A drone's satellite antenna, which also holds the compass, stands on a mast above the body. Design the holder between the two.

- Antenna: a disc 62 mm across and 12 mm high, 45 g, held by foam tape on its underside. It needs an open view of the sky.
- Its lead is 3 mm thick and leaves sideways, 3 mm above the antenna's underside.
- Mast: 10 mm across, with a flat top and an M4 thread on its axis. The screw is steel; its head is 7.6 mm across and 2.2 mm high, and must not touch the antenna.
- The holder must not disturb the compass or shield the antenna.
- Outdoors, 0 to 40 °C, with vibration from the rotors.
- 60 a year.

Nylon neither shields the antenna nor disturbs the compass, and 60 a year don't pay for a mould. So the cup is printed in PA12 powder, in one piece.

The pocket is 62.6 mm across, which leaves 0.3 mm all round the antenna, and 11 mm deep, so the antenna's top stands 1 mm clear of the rim. A small chamfer at the mouth leads it in.

In the middle, a boss 18 mm across stands on the mast. The screw clamps 3 mm of nylon there. Its head sits in a 9 mm recess that is 8 mm deep, well below the tape. But steel is magnetic, and 5.8 mm under the antenna it can disturb the compass, which the brief forbids. So the mast's designer is asked for a titanium screw in place of the steel one, M4 x 12 with the same head. Titanium isn't magnetic, and the recess and the hole fit it as they are. The floor round the boss is 2 mm thick, and a 2 mm skirt runs down from its edge to the level of the boss's foot.

A slot 6 mm wide, open at the top, lets the 3 mm lead out, so the antenna can be lifted out with its lead attached.

The model, in build123d:

```python
"""Antenna cup. It needs a titanium screw, for the sake of the compass above it."""

from build123d import *

CLEAR = {2: 2.4, 2.5: 2.9, 3: 3.4, 4: 4.5, 5: 5.5, 6.35: 6.8, 8: 8.6, 12: 12.5}
LEAD_IN = 0.5
GPS_D = 62
CUP_D = 73
CUP_WALL = 2
CUP_FLOOR = 11
CUP_H = 22
LOW = (Align.CENTER, Align.CENTER, Align.MIN)
CUT = Mode.SUBTRACT


def turned(profile):
    with BuildSketch(Plane.XZ) as section:
        Polygon(*profile, align=None)
    return section.sketch


inner, outer = GPS_D / 2 + 0.3, CUP_D / 2
skirt = [(9, 0), (9, CUP_FLOOR - CUP_WALL), (outer - CUP_WALL, CUP_FLOOR - CUP_WALL), (outer - CUP_WALL, 0), (outer, 0), (outer, CUP_H - 1), (outer - 1, CUP_H)]
with BuildPart() as cup:
    revolve(turned([(CLEAR[4] / 2, 0), *skirt, (inner + LEAD_IN, CUP_H), (inner, CUP_H - LEAD_IN), (inner, CUP_FLOOR), (4.5, CUP_FLOOR), (4.5, 3), (CLEAR[4] / 2, 3)]), Axis.Z)
    with Locations((0, inner, CUP_FLOOR)):
        Box(6, 2 * CUP_H, CUP_H, align=LOW, mode=CUT)  # for the lead

result = cup.part
```
